Two electromagnets, one above and one below a spinning steel disc, hold a pump shaft along its axis. This part carries the coil and field of either; one design serves both places.

- Datum: pole face, 0.4 mm from the disc, 0.2 mm with the shaft at its stop. The disc is 56 mm across, with an 18 mm hub above and an 18.5 mm screw head below
- Coil: 32 mm inside, 49 mm outside, 7.5 mm high, 200 turns at 1.3 A; its leads leave sideways
- Spacer ring between the magnets: 59 mm bore, 76 mm outside, its end 1.5 mm behind the datum
- Upper place: the back, 11 mm behind the datum, centres in a 76 mm recess and clamps a bearing's 24 mm outer ring. Two M3 screws at 90° and 270° hold it before the spacer goes on
- Three M4 screws pass through both magnets at 60°, 180° and 300°; all five on a 67.5 mm circle
- Lower place: a sensor with a 12 mm nose is screwed to the back by two M2.5 on a 26 mm circle
- Pull up to 240 N
- Vacuum with traces of etch gas, 120 °C
- 2,400 a year

The body is a flux path, so it is mild steel S235, turned and nickel plated.

An annular slot, 31 to 50 mm in diameter and 8 mm deep, takes the coil with 0.5 mm to spare and leaves a pole on each side. The floor behind it is 3 mm thick. The disc covers all 408 mm² of the inner pole, but only 500 mm² of the outer one, out to 56 mm. With the shaft at its stop the gap is 0.2 mm, and the inner pole reaches 4π × 10⁻⁷ × 260/(0.0002 × (1 + 408/500)) = 0.90 T. The floor then carries 0.90 × 408/292 = 1.26 T, short of saturation.

The 21 mm bore clears the disc's hub by 1.5 mm and the screw head by 1.2 mm, and still laps the bearing's outer ring by 1.5 mm.

Two turned diameters do the centring: 75.96 mm at the back for the recess, and 58.96 mm over the last 1.5 mm for the spacer. The M3 holes are countersunk, because the spacer covers their heads.

The sensor's threads sit in the inner pole, which is 5 mm wide. A 4 mm hole through the side lets the leads out. Both places get every hole, so there is one part to make and stock.

The part in build123d (millimetres):

```python
"""Magnet pot, drawn with its back at z = 0 and the pole face, the brief's datum, up at z = 11."""

from math import radians, tan
from build123d import *

FIT = 0.04
PITCH = {2: 0.4, 2.5: 0.45, 3: 0.5, 4: 0.7, 5: 0.8, 6: 1, 8: 1.25, 12: 1.75, 20: 1}
CLEAR = {2: 2.4, 2.5: 2.9, 3: 3.4, 4: 4.5, 5: 5.5, 6: 6.6, 8: 9, 12: 13}
TAP = {2: 5, 2.5: 6, 3: 8, 4: 11, 5: 10, 6: 12, 8: 18}  # depth of blind threads
POT_D, POT_H, POT_BORE, POLE_D, PILOT_H, POT_BOLTS, POT_SCREWS = 76, 11, 21, 59, 1.5, (67.5, 3, 60), (67.5, 2, 90)
COIL_BORE, COIL_D, COIL_H, LEAD_HOLE = 31, 50, 8, 4
PROBE_BOLTS = (26, 2, 90)
LEAD_PORT = Plane.YZ.offset(POT_D / 2).location * Pos(0, POT_H / 2)
UP = (Align.CENTER, Align.CENTER, Align.MIN)
DOWN = (Align.CENTER, Align.CENTER, Align.MAX)


def section(*corners):
    """Half section to revolve, from corners (diameter, z) or (diameter, z, chamfer)."""
    with BuildSketch(Plane.XZ) as sketch:
        Polygon(*[(d / 2, z) for d, z, *_ in corners], align=None)
        for d, z, size in (c for c in corners if len(c) == 3):
            chamfer(sketch.vertices().sort_by_distance((d / 2, z))[0], size)
    return sketch.sketch


def circle_of(bolts, z=0, under=False):
    d, count, start = bolts
    return [Pos(Z=z) * place * Rot(X=180 * under) for place in PolarLocations(d / 2, count, start).local_locations]


def drilled(places, d, depth):
    """Blind holes that end in the drill's point."""
    with Locations(*places):
        Cylinder(d / 2, depth, align=DOWN, mode=Mode.SUBTRACT)
        with Locations((0, 0, -depth)):
            Cone(0, d / 2, d / 2 / tan(radians(70)), align=DOWN, mode=Mode.SUBTRACT)


def tap_drill(d, pitch):
    return round(d - pitch + 0.01, 1)


def tapped(places, d, depth=None, pitch=None):
    """Blind threads, drilled three pitches deeper."""
    depth, pitch = depth or TAP[d], pitch or PITCH[d]
    drilled(places, tap_drill(d, pitch), depth + 3 * pitch)
    with Locations(*places):
        Cylinder(d / 2, depth, align=DOWN, mode=Mode.SUBTRACT)


def ring(bore, d, height):
    with BuildPart() as piece:
        Cylinder(d / 2, height, align=UP)
        Hole(bore / 2)
    return piece.part


def pot_section():
    """The back centres in the recess of the upper place, the pole in the spacer ring."""
    d, pole, flange = POT_D - FIT, POLE_D - FIT, POT_H - PILOT_H
    return section((POT_BORE, 0), (d, 0, 0.4), (d, flange), (pole, flange), (pole, POT_H), (POT_BORE, POT_H))


with BuildPart() as pot:
    revolve(pot_section())
    with Locations(*circle_of(POT_SCREWS, POT_H - PILOT_H)):
        CounterSinkHole(CLEAR[3] / 2, 1.12 * 3, counter_sink_angle=90)
    with Locations((0, 0, POT_H - COIL_H)):
        add(ring(COIL_BORE, COIL_D, COIL_H), mode=Mode.SUBTRACT)
    with Locations(*circle_of(POT_BOLTS)):
        Hole(CLEAR[4] / 2)
    tapped(circle_of(PROBE_BOLTS, under=True), 2.5)
    drilled([LEAD_PORT], LEAD_HOLE, (POT_D - COIL_D) / 2 + 1)

result = pot.part
```
